The helicopter's vertical main shaft, 3.5 mm thick, runs in two ball bearings of 3.5 x 7 x 2.5 mm. Design the holder for one bearing; the same piece, turned over, must serve for the other.

It stands between two upright side plates whose inner faces are 12 mm apart, with the shaft midway. You may have the plates drilled where you like. A gear hub or collar, under 5 mm across where it touches, presses on the bearing's inner ring from the open end and pushes the bearing into the holder, so the bearing should lie flush there. The inner ring is 4.7 mm across and must turn free.

Expect 16 N sideways from the gear and 10 N along the shaft. The holder also fixes the gear's centre distance, so it must not shift. Keep within 8 mm of the shaft fore and aft, and within 5 mm along it. We need 4,000 a year, and every gram counts.

The holder has to locate a bearing, take a push from one side and tie two plates together. A block milled from 6061-T6 flat bar does all three: 14 x 12 x 4 mm, as wide as the gap between the plates.

The seat is 7.03 mm across and 2.5 mm deep, so the bearing lies flush, with 0.03 mm left for retaining compound. Below it a 1.5 mm floor takes the 10 N. The floor's 5.8 mm hole leaves a 0.6 mm ledge under the outer ring and clears the 4.7 mm inner ring.

Each flank has two M1.6 threads, 5.2 mm fore and aft of the shaft and at mid height. That leaves about 1.3 mm of metal between each hole and the seat, and 1 mm to the block's end. Two screws a side stop the block from turning, and close holes in the plates keep the gear's centre distance.

The model, in CadQuery:

```python
"""Bearing block."""

import cadquery as cq

SCREW = 1.6
PITCHES = {1.5: 0.3, 1.6: 0.35, 2: 0.4, 2.5: 0.45}
BOND = 0.03
SHAFT_D = 3.5
UPPER_Y = 6
BLOCK_H = 4
BLOCK_SCREWS = 5.2
MAIN_BEARING = (SHAFT_D, 7, 2.5)
MAIN_BORE = MAIN_BEARING[1] + BOND


def side_holes(spots, half=UPPER_Y, length=3.4, d=SCREW, beyond=1.0):
    """Tapped holes at (x, z) in both flanks of a block that stands between two frames; threads stay plain at their major diameter."""
    holes = cq.Workplane("XZ")
    for side in (-1, 1):
        flank = cq.Workplane("XZ", origin=(0, side * half, 0)).pushPoints(spots)
        holes = holes.add(flank.circle((d - PITCHES[d]) / 2).extrude(side * (length + beyond)))
        holes = holes.add(flank.circle(d / 2).extrude(side * length))
    return holes.combine()


BLOCK_HOLES = side_holes([(side * BLOCK_SCREWS, -BLOCK_H / 2) for side in (-1, 1)])
BLOCK_BORE = 5.8

block = (
    cq.Workplane("XY")
    .rect(14, 2 * UPPER_Y)
    .extrude(-BLOCK_H)
    .edges("|Z")
    .fillet(0.8)
    .faces(">Z")
    .workplane(origin=(0, 0, 0))
    .cboreHole(BLOCK_BORE, MAIN_BORE, MAIN_BEARING[2])
    .cut(BLOCK_HOLES)
)

result = block
```
